A gas spring pushes on each side wall of the mower's cover, and the wall is only 1.2 mm steel sheet. Design a reinforcement for its inner face.

The datum is the centre of the M6 screw that passes through the wall and holds the spring's 18 mm boss. The spring's eye is centred 31 mm inside the wall's inner face and pushes with 100 N, parallel to the wall: lengthwise when the cover is shut, and nearly square to its lower edge when it is open. A rubber trim on the cover's lower edge reaches up to 10.5 mm below the screw. Above it the wall is flat for 150 mm.

The outside is painted and visible, so no bulge should show. The area gets damp. Each cover has two such places, which means 300 pieces a year.

The spring pushes 31 mm away from the wall, so the wall has to take a moment of 100 × 31 = 3.1 N m. With the cover shut, half of it goes to each side of the screw. A 60 mm strip of bare 1.2 mm sheet, less the screw hole, would see about 121 MPa and would bulge visibly. The same strip of 3 mm plate sees 19 MPa.

I therefore weld a flat 3 mm S235 plate inside, 160 mm long in the direction of the push when the cover is shut, and 60 mm high. The length spreads the moment over more of the wall.

With the cover open, the push is nearly square to the lower edge, and the wall ends just below the screw. The whole 3.1 N m then goes upward, across the plate's 160 mm. The plate sees about 13 MPa, but the bare sheet just above it about 81 MPa. That is below the sheet's yield, so it springs back, but the wall's lower edge leans in by a few millimetres while the cover stands open.

That shows on the painted outside, so the plate as drawn misses the brief with the cover open. It must go on up the wall, bend with the cover where the flat ends, and reach up the sloping sheet to the roof. The bend and the roof's edge then hold it against the moment, and the lower edge leans in by only about 0.9 mm.

The plate reaches only 10 mm below the screw, just short of the rubber trim, and 50 mm above it. The corners have 20 mm radii, so the stiffness doesn't end at a sharp point in the thin wall. A 6.6 mm hole passes the screw. The plate is laser-cut and has no bends.

Short welds along the top and both ends hold it. The lower edge gets none, because a bead there would foul the trim, which begins 0.5 mm below. The seam is sealed all round before painting, so that damp can't creep behind the plate. Along the lower edge the sealer is wiped flush, to leave the trim its room.

The part in build123d (millimetres):

```python
"""Stay plate. Its origin is the side screw."""

from build123d import *

CLEAR = {3: 3.4, 4: 4.5, 5: 5.5, 6: 6.6, 8: 9, 10: 11, 12: 13}  # clearance holes
STAY_PLATE, STAY_PLATE_BELOW = (160, 60, 3), 10  # it spreads the gas spring's push over the thin wall

with BuildPart() as plate:
    with BuildSketch():
        with Locations((0, -STAY_PLATE_BELOW)):
            RectangleRounded(*STAY_PLATE[:2], 20, align=(Align.CENTER, Align.MIN))
        Circle(CLEAR[6] / 2, mode=Mode.SUBTRACT)
    extrude(amount=STAY_PLATE[2])

result = plate.part
```
